Each finger's bellows is tied to the glove's cloth at both ends, and this piece does it. The same piece serves the back of the hand and the nail.

Datum: the cloth's face under the middle of the bellows' end neck, y toward the folds, z up. The neck is soft, 13.6 mm in diameter, with its axis at z 11. It must go in from the side, because a 15.2 mm flange stands just beyond y −4. The folds begin at y 4.3 and push toward −y with up to 26 N; under vacuum the flange pulls toward +y with 15 N. The curled bellows also lifts with 13 N. The skin below should feel no sharp edge from the resulting moment. Toward −y there is 14 mm of flat cloth.

Below the cloth lies an acetal plate, 1.3 mm thick, with two 3 mm holes at x ±3.5, for ultrasonic welding. The cloth is pressed to 1.7 mm, or 1.2 mm at the nail. 200,000 a year.

The push of 26 N acts 11 mm above the cloth and tries to tip the piece over. So the foot carries on as a sole to y −13, making 17 mm in all. It thins from 2.6 to 1.1 mm and narrows from 14 to 11 mm. Length alone does not spare the skin: the push could press the lower edge of a square end down with 26 × 11 / 13 = 22 N. So the sole's lower edge has a 0.8 mm radius and the end's two corners 3 mm in plan. The flat underside then stops at y −12.2, which makes it 26 × 11 / 12.2 = 23 N, but on a round edge. The foot's lower edge at y 4, on which the vacuum tips the piece, has 0.8 mm too. Square, it could press with 15 × 11 / 4 = 41 N; rounded, it bears at y 3.2 with up to 52 N.

A hook open on one side takes the neck. Its 13.4 mm bore grips by 0.2 mm, and the 9.7 mm mouth lets the soft neck be pinched in but not fall out. Since the hook stands on one leg, the push also twists it: 26 N × 8 mm on a section of 8 × 2.7 mm gives about 13 MPa of shear. 

Two 3.3 mm studs, 2.6 mm long, weld into the plate; at the nail they end 0.1 mm below it. Acetal suits the sprung hook and matches the plate. The piece is injection moulded, with a 4.4 mm hole coring out the thick corner under the leg.

The model, in build123d:

```python
"""Anchor. The clip at each end of a bellows. The last fold bears on it, and its long sole spreads the moment over the nail or the back of the hand."""

from math import acos, atan2, cos, hypot, radians, sin, sqrt
from build123d import *

STUD_X = 3.5
AXIS_H = 11  # above the cloth
NECK_R = 6.8
CLIP_L, FOOT_LEG, FOOT_OPEN, FOOT_H = 8, 10, 8.7, 2.8
HOOK_END = 35
NECK_GRIP = 0.1
SADDLE_X, SADDLE_RAMP = 3.4, 2.5  # the lip behind which the neck snaps
CORE_AT, CORE_D = (-6.5, 3.4), 4.4
ANCHOR_R = 9.4
SOLE_REACH, SOLE_W, SOLE_END_W, SOLE_END_T = 13, 14, 11, 1.1  # an anchor's long sole
STUD_D = 3.3
ANCHOR_STUD_L = 2.6
SKIN_ROUND, SOLE_CORNER = 0.8, 3  # of the lower edges on which the piece tips, and of the sole's end in plan
SEAT_DRAFT = 0.6
LEAD_IN = 0.3
STUDS = [(-STUD_X, 0), (STUD_X, 0)]


def hook(outer):
    """A straight leg rises from the foot's edge and curls over the neck. The soft neck is pinched in from the side, and lies behind the saddle's lip."""
    bore = NECK_R - NECK_GRIP
    leg = atan2(FOOT_H - AXIS_H, -FOOT_LEG) - acos(outer / hypot(FOOT_LEG, AXIS_H - FOOT_H))
    end = radians(HOOK_END)
    with BuildPart() as body:
        with BuildSketch(Plane.XZ):
            with BuildLine():
                rim = ThreePointArc((outer * cos(leg), AXIS_H + outer * sin(leg)), (0, AXIS_H + outer), (outer * cos(end), AXIS_H + outer * sin(end)))
                Polyline(rim @ 1, (0, AXIS_H), (SADDLE_X, AXIS_H - sqrt(bore ** 2 - SADDLE_X ** 2) + LEAD_IN), (SADDLE_X + SADDLE_RAMP, FOOT_H), (FOOT_OPEN, FOOT_H),
                         (FOOT_OPEN, 0), (-FOOT_LEG, 0), (-FOOT_LEG, FOOT_H), rim @ 0)
            make_face()
            with Locations(CORE_AT):
                Circle(CORE_D / 2, mode=Mode.SUBTRACT)
        extrude(amount=CLIP_L / 2, both=True, taper=SEAT_DRAFT)
        with BuildSketch(Plane.XZ):
            with Locations((0, AXIS_H)):
                Circle(bore)
        extrude(amount=CLIP_L / 2, both=True, taper=-SEAT_DRAFT, mode=Mode.SUBTRACT)
    return body.part


def studs(length):
    with BuildPart() as pair:
        with BuildSketch(Plane.XY.offset(LEAD_IN)):
            with Locations(*STUDS):
                Circle(STUD_D / 2)
        extrude(amount=-length - LEAD_IN)
        chamfer(pair.edges().group_by(Axis.Z)[0], LEAD_IN)
    return pair.part


body, pair = hook(ANCHOR_R), studs(ANCHOR_STUD_L)
with BuildPart() as anchor:
    with BuildSketch():  # the sole in plan
        Polygon((-SOLE_END_W / 2, -SOLE_REACH), (SOLE_END_W / 2, -SOLE_REACH), (SOLE_W / 2, -CLIP_L / 2), (-SOLE_W / 2, -CLIP_L / 2), align=None)
    extrude(amount=FOOT_H)
    with BuildSketch(Plane.YZ.offset(-SOLE_W)):  # all that lies outside its side view
        Rectangle(4 * SOLE_REACH, 4 * FOOT_H)
        Polygon((-SOLE_REACH, 0.25), (-CLIP_L / 2, 0.1), (-CLIP_L / 2, FOOT_H - 0.1), (-SOLE_REACH, 0.25 + SOLE_END_T), align=None, mode=Mode.SUBTRACT)
    extrude(amount=2 * SOLE_W, mode=Mode.SUBTRACT)
    fillet(anchor.edges().filter_by(Axis.Z).group_by(Axis.Y)[0], SOLE_CORNER)
    fillet(anchor.faces().sort_by(Axis.Z)[0].edges().sort_by(Axis.Y)[:-1], SKIN_ROUND)  # all but the edge at the foot
    with Locations(Plane.XZ.location * Pos(CORE_AT)):
        Hole(CORE_D / 2 + 0.1, SOLE_REACH)
    add(body)
    fillet(anchor.edges().sort_by_distance((0, CLIP_L / 2, 0))[0], SKIN_ROUND)
    add(pair)

result = anchor.part
```
